A removable pump head docks on this plate, on the front of a steel case. Origin: pump axis at the wall's outer face; x across, y up, z forward, in mm.

- Wall: 1.5 thick, leaning back above y = 63.5, with 11 mm holes at (±32, −13).
- Motor mount: 30 mm nose up to z = 3.8; M4 threads behind the wall at (±23.57, ±23.57); screw heads 7.6 × 2.2 on the wall at (±15, ±15).
- Gasket: foam ring, 2 thick, 4 wide, round all wall openings, squeezed 30%.
- Head: seats at z = 4. It is 92 wide, from y = −36 to 69, with an 80 mm arch on top and corners of 22 above, 24 below. Peg holes: 4.55 mm, 5.5 deep, at (±19, −1.5). M4 thumbscrews at (±32, −13) reach z = −5.

The head's lever can twist it with 5.7 N m. Expect spills and daily 70% ethanol. 3,000 a year.

The plate locates the head, anchors its thumbscrews and has to seal the wall. With this many bosses and pockets at 3,000 a year, I mould it in PC-ABS; its resistance to ethanol is to be tested.

It is 4 mm thick and stands 0.6 mm outside the head all round. Hollows 1.4 mm deep in the back thin it to 2.6 mm, and the lower one squeezes the 2 mm gasket by 30%. They end at y = 58, where the upright wall still shuts them.

A 30.15 mm hole centres the plate on the nose. Four countersunk screws sit flush under the head, on solid 11 mm pads that reach the wall. Pockets of 8.6 × 2.4 mm clear the mount's screw heads.

Two bosses pass through the wall to z = −5. Their threaded inserts go in from behind, so the thumbscrews pull them further in.

The gasket alone does not seal the wall: with the head off, both M4 holes would lie open through the inserts into the mains-powered case, and liquid could creep through the 0.075 mm gap round the nose. So I close each boss with a PC-ABS cap, fitted from within the case and set in neutral-cure silicone sealant on boss and wall. The cap is 10.2 mm in bore, 14 mm outside, 6 mm deep inside and 1.9 mm thick at its end. It covers the 11 mm wall hole by 1.5 mm all round and leaves 2.5 mm behind the thumbscrew's tip.

A 2 mm bead of the same sealant goes on the wall round the nose before the plate is fitted. The hollow squeezes it to 1.4 mm, which closes the gap. A dab under each countersunk head seals the screws.

Two 4.5 mm pegs take the twist: 5.7 N m / 38 mm = 150 N each, or about 9 MPa in shear.

The model, in CadQuery:

```python
"""Mounting plate."""

from math import radians, tan
import cadquery as cq

MOTOR_PITCH = 47.14
MOUNT_PITCH = 30
NOSE_D = 30
M4_HOLE = 4.5
HEAD_W, HEAD_TOP, HEAD_BOTTOM, ARCH_R, TOP_R, BOTTOM_R = 92, 69, -36, 80, 22, 24
PLATE_T = 4
PLATE_PROUD = 0.6
FACE_Z = 52
WEB = 2.5
DRAFT = 0.6
SLIP = 0.15
HOLLOW = 1.4
HOLLOW_TOP = 58
GASKET_TOP = 35
SCREW_POCKET = (8.6, 2.4)
PEG_D = 4.5
PEG_H = 3
PEGS = [(-19, -1.5), (19, -1.5)]
THUMBSCREWS = [(-32, -13), (32, -13)]
THUMB_L = 57
INSERT_L = 6
INSERT_HOLE = 4.7
INSERT_BOSS = 10  # inside the case, a sealed cap of 10.2 bore closes each boss
MOTOR_HOLES = [(x * MOTOR_PITCH / 2, y * MOTOR_PITCH / 2) for x in (-1, 1) for y in (-1, 1)]
MOUNT_HOLES = [(x * MOUNT_PITCH / 2, y * MOUNT_PITCH / 2) for x in (-1, 1) for y in (-1, 1)]


def bosses(places, d, root, tip):
    """Drafted round bosses, or cored holes, d across at the tip."""
    radii = (d / 2 + abs(tip - root) * tan(radians(DRAFT)), d / 2)
    cone = cq.Solid.makeCone(*(radii if tip > root else radii[::-1]), abs(tip - root))
    return (
        cq.Workplane(origin=(0, 0, min(root, tip)))
        .pushPoints(places)
        .eachpoint(lambda loc: cone.moved(loc))
    )


def rounds(places, d, z0, z1):
    """Plain holes, or pins, from z0 to z1."""
    return cq.Workplane(origin=(0, 0, z0)).pushPoints(places).circle(d / 2).extrude(z1 - z0)


def head_outline(inset=0):
    return (
        cq.Sketch()
        .push([(0, HEAD_BOTTOM + inset + HEAD_TOP)])
        .rect(HEAD_W - 2 * inset, 2 * HEAD_TOP)
        .reset()
        .push([(0, HEAD_TOP - ARCH_R)])
        .circle(ARCH_R - inset, mode="i")
        .reset()
        .vertices(">Y")
        .fillet(TOP_R - inset)
        .reset()
        .vertices("<Y")
        .fillet(BOTTOM_R - inset)
        .reset()
    )


def hollow_outline(bottom, top):
    """A hollow in the back of the mounting plate."""
    return (
        head_outline(WEB - PLATE_PROUD)
        .push([(0, (bottom + top) / 2)])
        .rect(2 * HEAD_W, top - bottom, mode="i")
        .reset()
        .vertices(">Y")
        .fillet(6)
        .reset()
    )


plate = (
    cq.Workplane("XY")
    .placeSketch(head_outline(-PLATE_PROUD))
    .extrude(PLATE_T, taper=DRAFT)
    .faces(">Z")
    .edges()
    .fillet(0.8)
)
for bottom, top in ((HEAD_BOTTOM, GASKET_TOP), (GASKET_TOP + WEB, HOLLOW_TOP)):  # both end below the knee of the case, so the wall shuts them
    plate = plate.cut(cq.Workplane("XY").placeSketch(hollow_outline(bottom, top)).extrude(HOLLOW))
plate = (
    plate.union(rounds(MOTOR_HOLES, 11, 0, PLATE_T))
    .cut(rounds(MOUNT_HOLES, SCREW_POCKET[0], 0, SCREW_POCKET[1]))
    .union(bosses(THUMBSCREWS, INSERT_BOSS, HOLLOW, FACE_Z - THUMB_L))
    .cut(bosses(THUMBSCREWS, INSERT_HOLE, FACE_Z - THUMB_L, FACE_Z - THUMB_L + INSERT_L))
    .cut(rounds(THUMBSCREWS, M4_HOLE - 0.2, 0, PLATE_T))
    .cut(rounds([(0, 0)], NOSE_D + SLIP, 0, PLATE_T))
    .faces(">Z")
    .workplane(origin=(0, 0, PLATE_T))
    .pushPoints(MOTOR_HOLES)
    .cskHole(M4_HOLE, 9, 90)
    .union(rounds(PEGS, PEG_D, PLATE_T, PLATE_T + PEG_H))
    .faces(">Z")
    .edges()
    .fillet(1.5)
)

result = plate
```
